Copper contacts in a fuse switch go slack if they must supply all their own pressure, so two identical springs side by side help each one, 600,000 a year in all. The contact is a U with two leaves 1.8 mm thick: measured from its seat, their outer faces are 10.3 mm apart at 10 mm and 8.5 mm apart at the throat, 24 mm out, where each spring must press each leaf inward with about 30 N; a slot through both leaves, 4.4 mm long and 3.5 high, centred 10.4 mm from the seat, lets the pair through. A fuse blade comes down between the leaves to 13 mm from the seat and spreads each by about 0.55 mm, in warm air beside conductors at 125 A.

A plain U of round wire does the job. Its base passes through the slots, and its two legs lie along the outside of the leaves as far as the throat, where the pressure is wanted.

Two wires of 1.6 mm, 0.1 mm apart, fill 3.3 mm of the 3.5 mm slot. The base sits 9.9 mm from the seat, so its front stays 2.3 mm behind the blade's edge. With 30 N on a lever of about 14 mm, the wire sees 30 × 14 / 0.402 = 1,045 MPa. That calls for hard spring wire; stainless 301 also needs no plating.

The wire is bent on a CNC machine with corners of 2.5 mm radius on its centre line. The legs are bent closer together than they sit, so that they press as soon as they are sprung over the leaves. At 30 N each leg gives way by about 0.95 mm, and the blade supplies only 0.55 mm of that. The bend supplies the other 0.4 mm: the free legs' inner sides stand about 7.7 mm apart at the throat, where the leaves measure 8.5 mm. Bent to 8.4 mm, about as they sit, they would press with only about 20 N. The force is to be measured on samples.

The part in build123d (millimetres):

```python
"""Contact spring, drawn as it is bent, before it is sprung over the leaves."""

from build123d import *

RING_D, RING_R, RING = 1.6, 2.5, ((6.1, -9.9), (4.62, -24.3))  # two steel rings give two thirds of a leaf's 90 N


def whole(half):
    """The symmetric outline of which this is the right half."""
    return [(-u, *rest) for u, *rest in reversed(half) if u] + [point for point in half if point[0]]


plane = Plane.XY
half = RING
d = RING_D
radius = RING_R

with BuildPart() as wire:
    with BuildLine(plane) as path:
        FilletPolyline(*whole(half), radius=radius)
    with BuildSketch(Plane(path.wire() @ 0, z_dir=path.wire() % 0)):
        Circle(d / 2)
    sweep(path=path.wire())

result = wire.part
```
